When the robot backs onto its charging dock, two sprung contacts press on a plastic contact block at its tail with up to 100 N together. Please design the support that holds this block.

Take the ground and the robot's middle as datums. The block's back sits 506 mm behind the middle. Its two M5 screws are 96 mm apart and 118 mm up, and reach 5 mm beyond its back. The floor plate's top is at 29 mm, with two M5 threads 96 apart, 521 behind the middle. The battery ends at 490 and is lifted straight up, so nothing may lean over it. Behind, the floor is free to 535.

The contacts must meet the dock within a millimetre or so, time after time. One per robot, 1,000 a year.

The push acts 89 mm above the floor, so this is a short cantilever, and stiffness counts more than strength. I fold it from 4 mm S355, 120 wide. At the bend, 100 N × 85 mm on that section gives about 27 MPa, and with the foot's share the top gives way by about 0.2 mm.

One bend makes an L. The upright's rear face is at 506, where the block bears; its front face, at 502, stays 12 mm clear of the battery. The foot points to the rear, so its two screws lie under the block and never under the battery. They are put in before the block is fitted.

The upright is tapped M5 through its 4 mm, so no nuts have to be held in the narrow gap before the battery. Laser cutting, tapping, one fold and powder coating with the two threads plugged are all it needs.

CAD program (CadQuery, mm):

```python
"""Contact bracket. Takes the dock's push; it is screwed to the floor behind the battery."""

import cadquery as cq

CLEARANCE = 25  # under the floor plate
REAR_SWITCH_Z = 118
FLOOR_T = 4
FLOOR_TOP = CLEARANCE + FLOOR_T
CONTACT_Y = 506
CONTACT_SCREW_SPAN = 96
CONTACT_T = 4
CONTACT_FOOT_Y = 521
CLEAR = {3: 3.4, 4: 4.5, 5: 5.5, 6: 6.6, 8: 9, 10: 11, 12: 13.5}
BOTH = (1, -1)


CONTACT_FEET = [(side * CONTACT_SCREW_SPAN / 2, CONTACT_FOOT_Y) for side in BOTH]
CONTACT_HOLES = [(side * CONTACT_SCREW_SPAN / 2, REAR_SWITCH_Z) for side in BOTH]
CONTACT_SECTION = [
    (CONTACT_Y - CONTACT_T, FLOOR_TOP),
    (CONTACT_FOOT_Y + 10, FLOOR_TOP),
    (CONTACT_FOOT_Y + 10, FLOOR_TOP + CONTACT_T),
    (CONTACT_Y, FLOOR_TOP + CONTACT_T),
    (CONTACT_Y, REAR_SWITCH_Z + 15),
    (CONTACT_Y - CONTACT_T, REAR_SWITCH_Z + 15),
]


def contact_bracket_blank():
    feet = (
        cq.Workplane("XY", origin=(0, 0, FLOOR_TOP))
        .pushPoints(CONTACT_FEET)
        .circle(CLEAR[5] / 2)
        .extrude(5, both=True)
    )
    return (
        cq.Workplane("YZ")
        .polyline(CONTACT_SECTION)
        .close()
        .extrude(CONTACT_SCREW_SPAN / 2 + 12, both=True)
        # the bend, inside and outside
        .edges(cq.selectors.NearestToPointSelector((0, CONTACT_Y, FLOOR_TOP + CONTACT_T)))
        .fillet(CONTACT_T)
        .edges(cq.selectors.NearestToPointSelector((0, CONTACT_Y - CONTACT_T, FLOOR_TOP)))
        .fillet(2 * CONTACT_T)
        .cut(feet)
    )


contact_holes = (
    cq.Workplane("XZ", origin=(0, CONTACT_Y, 0))
    .pushPoints(CONTACT_HOLES)
    .circle(2.5)
    .extrude(5, both=True)
)

result = contact_bracket_blank().cut(contact_holes)
```
